A small motor's stator is a ring of twelve identical teeth, each a stack of sheets wound on its own before the ring is closed. This is the sheet that finishes a stack; its outline serves the whole stack.

- Ring: 73.09 mm outside, 43 mm bore, 30° a tooth. Neighbouring teeth must locate each other.
- The sheet below offers two round pegs, 1.4 mm across and 0.25 mm high, on the tooth's centreline at 24.5 and 31 mm from the motor's axis. Nothing may stand above the finished stack.
- An insulator locates by a 1.55 mm peg at 34.4 mm on the same line.
- A 2 mm pin reaches 0.8 mm into the ring's outside, 7.5° off the tooth's middle.
- Magnets 10.4 mm wide give about 0.95 T at the bore, at up to 250 Hz.
- Leave the slots as much room for copper as the flux allows.
- 720,000 a year.

Flux sets the outline. The tooth is 6 mm wide, which gives 0.95 × 10.4 / 6 = 1.65 T away from the holes, just short of saturation. The yoke carries half of that flux in each direction, so about 3.1 mm is enough at its thinnest, under the keyway, and the rest goes to the slot. The shoes leave a 2.2 mm mouth between neighbours.

The sheet is M400-50A, 0.5 mm thick, stamped. One end of the yoke has a round tongue of 1.6 mm and the other a groove of 1.64 mm, so twelve like teeth close to a ring.

Where the sheets below have half-sheared pegs, this one is pierced right through. It takes the last pegs, which end inside its thickness. The face stays flat for the insulator, and the next stack in the die can't hook on.

A 1.6 mm hole takes the insulator's peg. A keyway 2.1 mm wide and 1 mm deep clears the pin.

The model, in build123d:

```python
"""Stator end lamination."""

import math
from build123d import *

FRAME = 80
SLOTS = 12
SHEET = 0.5
STATOR_D, STATOR_GRIP, STATOR_BORE = 73, 0.09, 43
TOOTH_W, SLOT_FLOOR, SLOT_ROOT, SLOT_MOUTH, SLOT_R = 6, 32, 22.5, 2.2, 0.5
TONGUE_D, TONGUE_RADIUS, TONGUE_PLAY = 1.6, 34.8, 0.04  # tongue and groove between the teeth
INTERLOCK_D, INTERLOCK_H, TOOTH_INTERLOCKS = 1.4, 0.25, [(24.5, 0), (31, 0)]  # half-sheared pegs that join the sheets into packs in the die
NOTCH_TURN, NOTCH_W, NOTCH_DEEP = 7.5, 2.1, 1  # a keyway along each tooth's back, so many degrees off its middle
PEG_HOLE = 1.6
PEG_RADIUS = 34.4
SLOT_PITCH = 360 / SLOTS


def tan(degrees):
    return math.tan(math.radians(degrees))


def polar(radius, degrees):
    return radius * math.cos(math.radians(degrees)), radius * math.sin(math.radians(degrees))


def outline(corners, plane=Plane.XY):
    """A sketch through corners (x, y) or (x, y, radius)."""
    if sum(a[0] * b[1] - a[1] * b[0] for a, b in zip(corners, [*corners[1:], corners[0]])) < 0:
        corners = corners[::-1]
    with BuildSketch(plane) as shape:
        Polygon(*[c[:2] for c in corners], align=None)
        for x, y, radius in (c for c in corners if len(c) > 2):
            fillet(shape.vertices().sort_by_distance((x, y, 0))[0], radius)
    return shape.sketch


def slot_side(x, gap=0):
    """Half a tooth's share of the ring at x from the axis, less a gap to the middle of the slot."""
    return x * tan(SLOT_PITCH / 2) - gap / math.cos(math.radians(SLOT_PITCH / 2))


def mirrored(half):
    return half + [(x, -y, *rest) for x, y, *rest in half[::-1]]


def ring_part(corners, d, bore):
    """What lies of an outline between two circles about the axis."""
    with BuildSketch() as shape:
        add(outline(corners))
        Circle(d / 2, mode=Mode.INTERSECT)
        Circle(bore / 2, mode=Mode.SUBTRACT)
    return shape.sketch


INSIDE, OUTSIDE = STATOR_BORE / 2 - 2, FRAME / 2  # outlines run on to here, and are trimmed by the circles


def tooth_outline():
    """Shoe, tooth and yoke, with a tongue at one end of the yoke and a groove at the other."""
    half = [(INSIDE, slot_side(INSIDE, SLOT_MOUTH / 2)), (SLOT_ROOT, slot_side(SLOT_ROOT, SLOT_MOUTH / 2), SLOT_R / 2), (SLOT_ROOT, TOOTH_W / 2, SLOT_R),
            (SLOT_FLOOR, TOOTH_W / 2, SLOT_R), (SLOT_FLOOR, slot_side(SLOT_FLOOR)), (OUTSIDE, slot_side(OUTSIDE))]
    with BuildSketch() as tooth:
        add(ring_part(mirrored(half), STATOR_D + STATOR_GRIP, STATOR_BORE))
        with Locations(polar(TONGUE_RADIUS, SLOT_PITCH / 2)):
            Circle(TONGUE_D / 2)
        with Locations(polar(TONGUE_RADIUS, -SLOT_PITCH / 2)):
            Circle((TONGUE_D + TONGUE_PLAY) / 2, mode=Mode.SUBTRACT)
        with PolarLocations(STATOR_D / 2, 1, -NOTCH_TURN):
            RectangleRounded(2 * NOTCH_DEEP, NOTCH_W, SLOT_R / 2, mode=Mode.SUBTRACT)
    return tooth.sketch


def lamination(shape, interlocks, end):
    """A sheet with its interlocks; the end sheet of a pack is pierced there, and takes the last pegs."""
    with BuildPart() as sheet:
        extrude(shape, amount=SHEET)
        with BuildSketch(), Locations(*interlocks):
            Circle(INTERLOCK_D / 2)
        extrude(amount=SHEET if end else INTERLOCK_H, mode=Mode.SUBTRACT)
        if not end:
            with BuildSketch(Plane.XY.offset(SHEET)), Locations(*interlocks):
                Circle(INTERLOCK_D / 2)
            extrude(amount=INTERLOCK_H)
    return sheet.part


end = True

with BuildSketch() as shape:
    add(tooth_outline())
    with Locations((PEG_RADIUS, 0)):
        Circle(PEG_HOLE / 2, mode=Mode.SUBTRACT)

result = lamination(shape.sketch, TOOTH_INTERLOCKS, end)
```
